Each flank of a delivery robot has a twin sonar that must look straight out, 17 mm above an equipment deck. The sonar weighs 18 g and is 45 mm wide, 20 mm high and 14 mm deep. Its flat back stands 15.5 mm inside the deck's edge and has two M3 threads, 6 mm deep, 36 mm apart at mid-height.

Two M4 screws, 26 mm apart, are already there to hold the deck down. They lie 8.5 mm outward from the sonar's back, centred on it, and their heads are 2.2 mm high. The bracket shares them. Loads are only the shaking of an indoor robot. With one on each side, 600 are needed a year.

An L of 2 mm aluminium sheet, laser cut, folded and tumbled, is enough for 18 g. The foot points outward under the sonar, because that is where the deck's screws are. It ends flush with the deck's edge.

The foot and a screw head take 4.2 mm of height, and the sonar's underside is 7 mm above the deck, so 2.8 mm stay free. The screws still have to go in before the sonar.

The wall is 48 mm wide, a little more than the sonar, and 27 mm high, level with its top. Two 3.4 mm holes at 17 mm height take M3 screws from behind. All holes are symmetrical about the middle, so one part fits both flanks.

The model, in CadQuery:

```python
"""Sonar bracket. The face that carries the sonar is x = 0."""

import cadquery as cq

WIDTH = 480
EYE_PITCH = 26
EYE_Y = 2
EYE_Z = 210
SIDE_SONAR_X, SIDE_SONAR_HOLE = 216.5, 18
THIN, THICK = 2, 3  # sheet
DECK_Z, DECK_INSET = 190, 8
SIDE_HOLE_X = 225
DECK_TOP = DECK_Z + THICK
CLEAR = {3: 3.4, 4: 4.5, 5: 5.5, 6: 6.6, 10: 10.5}


def pair(x, y):
    return [(x, y), (-x, y)]


def holes(points, d, depth, plane="XY"):
    return cq.Workplane(plane).pushPoints(points).circle(d / 2).extrude(depth)


EYES_Y = (EYE_Y + EYE_PITCH / 2, EYE_Y - EYE_PITCH / 2)

height = EYE_Z - DECK_TOP
length = WIDTH / 2 - DECK_INSET - SIDE_SONAR_X

# A folded sheet; the inside radius is one thickness.
part = (
    cq.Workplane("XZ", origin=(0, 24, 0))
    .polyline([(-THIN, 0), (length, 0), (length, THIN), (0, THIN), (0, height + 10), (-THIN, height + 10)])
    .close()
    .extrude(48)
    .edges(cq.selectors.NearestToPointSelector((0, 0, THIN)))
    .fillet(THIN)
    .edges(cq.selectors.NearestToPointSelector((-THIN, 0, 0)))
    .fillet(2 * THIN)
)
part = part.cut(holes([(SIDE_HOLE_X - SIDE_SONAR_X, y - EYE_Y) for y in EYES_Y], CLEAR[4], THIN))
part = part.cut(holes(pair(SIDE_SONAR_HOLE, height), CLEAR[3], -THIN, "YZ"))

result = part
```
